- Keeps dirt out of a grease port until the user fits a nipple, then is thrown away.
- Port: M6 x 1 thread, 7.5 mm deep from a flat face, then a plain 5 mm hole.
- A bearing ring crosses the hole. A shank 5 mm thick must end within 10.5 mm of the face.
- The face gives room for a head 13 mm across.
- Goes in with a push and comes out without tools that could harm the thread.
- It sees dust in transport and storage, but no grease pressure.
- Needed: 50,000 a year.

A push fit in a thread needs a soft material, and LDPE gives without marking the thread. The shank tapers from 5.3 to 5.1 mm and so is slightly tight in the 5 mm core down to its chamfered tip. Three rounded rings, 5.5 mm across and 2 mm apart, catch in the thread.

The shank is hollow, with a bore of about 3 mm. It can then squeeze inward on the way in, and also when its rings are stripped from the mould after the bore pin is drawn. Between the rings the wall is 1.05 to 1.25 mm.

At 9.5 mm long it stops 1 mm short of the limit. The head is 12 mm across and 1.3 mm thick. It covers the port and gives fingers or a blade an edge to lift.

The part in build123d (millimetres):

```python
"""Port plug. It keeps the port clean until a grease nipple takes its place."""

import math
from build123d import *

BREAK = 0.5
PLUG_D, PLUG_T, PLUG_R = 12, 1.3, 0.5
PLUG_DISH_D, PLUG_DISH = 9.5, 0.2
PLUG_SHANK, PLUG_L, PLUG_BORE, PLUG_DRAFT = 5.3, 9.5, 3, 0.6  # tight in the port's core hole
RIBS, RIB_D, RIB_R, RIB_PITCH = 3, 5.5, 0.6, 2  # rings that catch in the port's thread
ON_FLOOR = (Align.CENTER, Align.CENTER, Align.MIN)
HANGING = (Align.CENTER, Align.CENTER, Align.MAX)


def tan(degrees):
    return math.tan(math.radians(degrees))


with BuildPart() as plug:
    Cylinder(PLUG_D / 2, PLUG_T, align=ON_FLOOR)
    fillet(plug.edges().sort_by(Axis.Z)[-1], PLUG_R)
    with Locations((0, 0, PLUG_T)):
        Cone(PLUG_DISH_D / 2 - 2 * PLUG_DISH, PLUG_DISH_D / 2, PLUG_DISH, align=HANGING, mode=Mode.SUBTRACT)
    Cone(PLUG_SHANK / 2 - PLUG_L * tan(PLUG_DRAFT), PLUG_SHANK / 2, PLUG_L, align=HANGING)
    chamfer(plug.edges().sort_by(Axis.Z)[0], BREAK)
    with Locations(*[(0, 0, -RIB_PITCH * (k + 1)) for k in range(RIBS)]):
        Torus(RIB_D / 2 - RIB_R, RIB_R)
    Cone(PLUG_BORE / 2, PLUG_BORE / 2 - PLUG_L * tan(PLUG_DRAFT), PLUG_L, align=HANGING, mode=Mode.SUBTRACT)

result = plug.part
```
